Please design the top plate of a bag feeder's base. Bags slide on it, so nothing may stand proud. Datum: machine centre line (x) and the outer face of the loading posts (y = 0), in mm.

- Frame bars below have M4 threads at x ±163.5, y 81 and 323, and at x ±98, y 9.5 and 394.5.
- M3 screws at x 0, y 13, 84 and 155 hold a bar and a valve manifold.
- Four posts, 19 square, stand at x ±163.5, y 9.5 and 394.5. Their M5 screws come from below at y 8.2 and 395.8. Two 3 mm pins under each post sit 4.5 either side of its centre, at y 15 and 389, and square it.
- An 18 mm optical sensor looks up at x 0, y 349, through a 40 mm square window bonded underneath.
- Surrounding panels have inner faces at x ±171.4, y 1.6 and 402.4.

Load: 60 N of bags plus 51 N from the lifts. The plate is wiped damp. 120 a year.

Flush screw heads settle the thickness. An M4 countersink 8.96 mm wide over a 4.5 mm hole is 2.2 mm deep, so 2 mm sheet would be cut through. I use 3 mm stainless 304, which also stands damp wiping. With 111 N in the middle of the 327 mm span it bends by 0.0133 × 111 × 327² / 497 000 = 0.3 mm, which a pile of bags does not notice.

The outline is laser-cut to 342.2 × 400.2 mm, leaving 0.3 mm to each panel. Eleven holes are countersunk from above. The post screws get plain 5.5 mm holes, because they come from below and must not fight the pins. The pin holes are finished to 3.03 mm, a slip fit, since they alone set the posts square. The sensor looks through a 25 mm hole, which leaves the 40 mm window a bonding rim at least 7.5 mm wide.

CAD program (OpenSCAD, mm):

```openscad
// Deck.

$fn = 96;
eps = 0.01;

CLEAR = [[2.5, 2.9], [3, 3.4], [4, 4.5], [5, 5.5], [6, 6.6]];
SINK = [[3, 6.72], [4, 8.96], [5, 11.2]];  // ISO 10642 heads
DOWEL_SLIP = 3.03;
BASE_W = 346;  // over the outer faces of the posts
BASE_L = 404;
PLATE_T = 3.04;
BAR = 19.05;
FRAME_W = 15.875;
POST_X = (BASE_W - BAR) / 2;
POST_YS = [BAR / 2, BASE_L - BAR / 2];
SIDE_X = POST_X + FRAME_W / 2;  // inner face of the side panels
END_Y = (BAR - FRAME_W) / 2;  // inner face of the loading panel
PLATE_GAP = 0.3;
PLATE_W = 2 * (SIDE_X - PLATE_GAP);
PLATE_L = BASE_L - 2 * (END_Y + PLATE_GAP);
PLATE_SCREW_X = 98;
PLATE_SCREW_YS = [81, BASE_L - 81];
SIDE_BAR_SCREWS = [for (s = [-1, 1], y = PLATE_SCREW_YS) [s * POST_X, y]];
END_BAR_SCREWS = [for (s = [-1, 1], y = POST_YS) [s * PLATE_SCREW_X, y]];
CENTRE_SCREW_YS = [13, 84, 155];
EYE_D = 25;
FOOT_SCREW_OFF = 1.3;
POST_SCREW_YS = [POST_YS[0] - FOOT_SCREW_OFF, POST_YS[1] + FOOT_SCREW_OFF];
POST_SCREWS = [for (y = POST_SCREW_YS, s = [-1, 1]) [s * POST_X, y]];
DOWEL_OFF = 5.5;
FOOT_DOWEL_X = 4.5;
FOOT_DOWELS = [
    for (end = [[POST_YS[0], 1], [POST_YS[1], -1]], s = [-1, 1], a = [-1, 1])
        [s * POST_X + a * FOOT_DOWEL_X, end[0] + end[1] * DOWEL_OFF]
];
STROKE = 125;
CROSS_Y = 474;
SENSOR_Y = CROSS_Y - STROKE;
DECK_SUNK = [
    [3, [for (y = CENTRE_SCREW_YS) [0, y]]],
    [4, concat(SIDE_BAR_SCREWS, END_BAR_SCREWS)]
];
DECK_HOLES = concat(
    [for (p = POST_SCREWS) [p[0], p[1], lookup(5, CLEAR)]],
    [for (p = FOOT_DOWELS) [p[0], p[1], DOWEL_SLIP]],
    [[0, SENSOR_Y, EYE_D]]
);

// A rectangular blank with round holes [x, y, d].
module sheet_outline(size, centre, holes) {
    difference() {
        translate(centre) square(size, center = true);
        for (h = holes)
            translate([h[0], h[1]]) circle(d = h[2]);
    }
}

// A through hole with a 90 degree countersink in the top of the plate.
module countersunk_hole(size) {
    r = lookup(size, CLEAR) / 2;
    sink_r = lookup(size, SINK) / 2;
    rotate_extrude()
        polygon([
            [0, -eps],
            [r, -eps],
            [r, PLATE_T - (sink_r - r)],
            [sink_r + eps, PLATE_T + eps],
            [0, PLATE_T + eps]
        ]);
}

module deck() {
    difference() {
        linear_extrude(PLATE_T)
            sheet_outline([PLATE_W, PLATE_L], [0, BASE_L / 2], DECK_HOLES);
        for (sunk = DECK_SUNK, p = sunk[1])
            translate([p[0], p[1], 0]) countersunk_hole(sunk[0]);
    }
}

deck();
```
